The last link of a drone's gimbal: it carries an 85 g action camera on the tilt motor. 150 a year, inside a closed hull.

Datum: the motor's turning face, on the tilt axis; z away from the motor, x toward the camera's back. The face has three M2 holes on a 14 mm circle and a lead coming out of the middle, which needs 5 mm.

The camera is 59 mm long (z = 6.5 to 65.5), 41 mm high and 21 mm deep, centred on the axis. A bar across its front pulls it against your part with two M2.5 screws at z = 41, y = ±24, driven from the front. A plug sits in the camera's back from z = 51 to 59. A motion sensor, 14 x 14 mm, must sit flat on your part.

A fixed finger, 8 mm wide, lies 16 to 18 mm from the axis on the -x side when the camera is level, beside z = 0 to 2. Stop the tilt on it at 33 degrees up and 93 down. The motor gives 0.08 N m at most.

The camera needs a flat back to be pulled against, at right angles to the motor's face. One bend in 2 mm 5052-H32 sheet gives both, and leaves the front and the lens free.

The first leg lies on the motor and turns aft so that the second leg's inside is at x = 10.5, the camera's back. That keeps the camera centred on the axis, and the motor holds it with little torque.

The second leg is 24 mm wide, with room for the sensor on its rear. It ends in two ears at z = 41, y = ±24, with 4.2 mm holes for clinch nuts, since the screws come from the front and nobody can hold a nut behind. The ears end at z = 46, so the plug has 5 mm of clearance.

Two horns on the first leg, 3 mm wide and reaching 18 mm from the axis, stop the tilt at 33 degrees up and 93 down. The motor's 0.08 N m is 5 N there, about 10 MPa in a horn.

The part in OpenSCAD (millimetres):

```openscad
// Camera cradle.

$fn = 96;
eps = 0.01;

CAMERA = [59, 21, 41];
GIMBAL_PCD = 14;
BUSH_D = 5;
YOKE_T = 2;
YOKE_W = 24;
YOKE_BEND_R = 2;
TILT_X = 27;  // where the rotor's face lies, from where the axes cross
GIMBAL_RANGE = [-30, 90];  // the controller's; the end stops lie just past it
STOP_PAST = 3;
FINGER_W = 8;
FINGER_R = 16;
FINGER_ANGLE = 180;  // from this yoke's leg, with the camera level
HORN_W = 3;
HORN_REACH = FINGER_R + YOKE_T;
CAMERA_BAR_X = 14;
CAMERA_BAR_T = 7;
EAR_D = 10;
CAMERA_EAR = (CAMERA[2] + CAMERA_BAR_T) / 2;
CLEAR = 2.4;  // M2
CLINCH_NUT_D = 4.2;  // M2.5: shank

reach = CAMERA[1] / 2;  // from the motor's axis to the inside of the second leg
rise = TILT_X - YOKE_T + CAMERA_BAR_X;  // from the inside of the first leg to the second leg's origin

GIMBAL_STOPS = [GIMBAL_RANGE[0] - STOP_PAST, GIMBAL_RANGE[1] + STOP_PAST];
HORNS = [[FINGER_ANGLE - GIMBAL_STOPS[0], 1], [FINGER_ANGLE - GIMBAL_STOPS[1], -1]];  // angle, side

// The holes for a gimbal motor's three screws and its lead.
module motor_face() {
    circle(d = BUSH_D);
    for (a = [60, 180, 300])
        rotate(a) translate([GIMBAL_PCD / 2, 0]) circle(d = CLEAR);
}

// From a motor's axis along +x to where the bend starts; with the horns that meet a stop finger.
module yoke_leg(length) {
    difference() {
        union() {
            difference() {
                circle(d = YOKE_W);
                translate([length / 2, -YOKE_W / 2]) square(YOKE_W);
            }
            translate([0, -YOKE_W / 2]) square([length, YOKE_W]);
            for (horn = HORNS)
                rotate(horn[0])
                    translate([0, horn[1] * (FINGER_W + HORN_W) / 2 - HORN_W / 2])
                        square([HORN_REACH, HORN_W]);
        }
        motor_face();
    }
}

// The plate behind the camera, with two ears for the nuts of the bar that holds it.
module camera_leg(length) {
    difference() {
        union() {
            translate([0, -YOKE_W / 2]) square([length, YOKE_W]);
            hull()
                for (side = [-1, 1])
                    translate([0, side * CAMERA_EAR]) circle(d = EAR_D);
        }
        for (side = [-1, 1])
            translate([0, side * CAMERA_EAR]) circle(d = CLINCH_NUT_D);
    }
}

// It leaves a sheet that lies on z = 0 at x = 0, and bends up.
module bend(width) {
    outer = YOKE_BEND_R + YOKE_T;
    steps = 24;
    translate([0, 0, outer])
        rotate([90, 0, 0])
            linear_extrude(width, center = true)
                polygon(concat(
                    [[-eps, -outer]],
                    [for (i = [0:steps]) let (a = -90 + 90 * i / steps) outer * [cos(a), sin(a)]],
                    [[outer, eps], [YOKE_BEND_R, eps]],
                    [for (i = [0:steps]) let (a = -90 * i / steps) YOKE_BEND_R * [cos(a), sin(a)]],
                    [[-eps, -YOKE_BEND_R]]
                ));
}

union() {
    linear_extrude(YOKE_T) yoke_leg(reach - YOKE_BEND_R);
    translate([reach, 0, YOKE_T + rise])
        rotate([0, 90, 0])
            linear_extrude(YOKE_T) camera_leg(rise - YOKE_BEND_R);
    translate([reach - YOKE_BEND_R, 0, 0]) bend(YOKE_W);
}
```
